An air brake is needed to pace a clock's strike. It rides on a 2 mm arbor that makes 64 turns for each blow, at roughly 36 turns a second, and stops dead after the last blow. The brake must be able to run on when that happens, so that the pinions are spared. It sits against the 6.5 mm face of a collar, and a coil spring of 3 mm outside diameter presses it there with about 1.6 N. Counted from that face, there is free room of 17 mm radius for 18.3 mm along the arbor, on the spring's side. One for each of 20,000 clocks a year.

Drag grows steeply with radius, so I put the area far out and use the length of the arbor for the rest. Two wings, each 11 mm wide and about 18 mm high, stand parallel to the arbor and meet the air square on. Their corners sweep a radius of 15.6 mm, inside the 17 mm allowed.

The piece is one stamping of 0.4 mm DC01 steel. Thin sheet keeps down the inertia that the train has to start at each strike. The wings are folded up from a cross strip with an inside radius of one thickness. They lie opposite each other, half a turn apart, so the fly balances itself.

The hole is 2.2 mm, loose on the arbor. The spring's friction against the collar carries the fly round, and lets it slip on when the arbor stops. A round middle, 7 mm across, gives the collar's face full support. Piercing, trimming, bending and parting all happen in one die.

The model, in FreeCAD:

```python
"""Fly."""

import math

import FreeCAD as App
import Part
from FreeCAD import Vector

PUNCHED_PLAY = 0.2
TRAIN_D = 2
K_FACTOR = 0.38
FLY_T, FLY_HALF, FLY_WIDTH, FLY_WING = 0.4, 15, 7, 18


def allowance(t):
    """The flat length of a right-angle bend whose inner radius is one thickness."""
    return math.pi / 2 * t * (1 + K_FACTOR)


t = FLY_T
root = -FLY_WIDTH / 2
top = 2 * t + FLY_WING - allowance(t)

# one wing in section, from the middle of the sheet round the bend to its tip
x = 4
c = math.sqrt(0.5)
p1 = Vector(x, 0, 0)
p2 = Vector(x, root, 0)
p3 = Vector(x, root - 2 * t, 2 * t)
p4 = Vector(x, root - 2 * t, top)
p5 = Vector(x, root - t, top)
p6 = Vector(x, root - t, 2 * t)
p7 = Vector(x, root, t)
p8 = Vector(x, 0, t)
outer_mid = Vector(x, root - 2 * t * c, 2 * t - 2 * t * c)
inner_mid = Vector(x, root - t * c, 2 * t - t * c)

section = Part.Wire([
    Part.LineSegment(p1, p2).toShape(),
    Part.Arc(p2, outer_mid, p3).toShape(),
    Part.LineSegment(p3, p4).toShape(),
    Part.LineSegment(p4, p5).toShape(),
    Part.LineSegment(p5, p6).toShape(),
    Part.Arc(p6, inner_mid, p7).toShape(),
    Part.LineSegment(p7, p8).toShape(),
    Part.LineSegment(p8, p1).toShape(),
])
wing = Part.Face(section).extrude(Vector(FLY_HALF - x, 0, 0))

sheet = Part.makeBox(
    2 * FLY_HALF, FLY_WIDTH - 1, t, Vector(-FLY_HALF, -(FLY_WIDTH - 1) / 2, 0)
)
sheet = sheet.multiFuse([
    Part.makeCylinder(FLY_WIDTH / 2, t),
    wing,
    wing.rotated(Vector(0, 0, 0), Vector(0, 0, 1), 180),
])
sheet = sheet.cut(Part.makeCylinder((TRAIN_D + PUNCHED_PLAY) / 2, t))

result = sheet.removeSplitter()
Part.show(result)
```
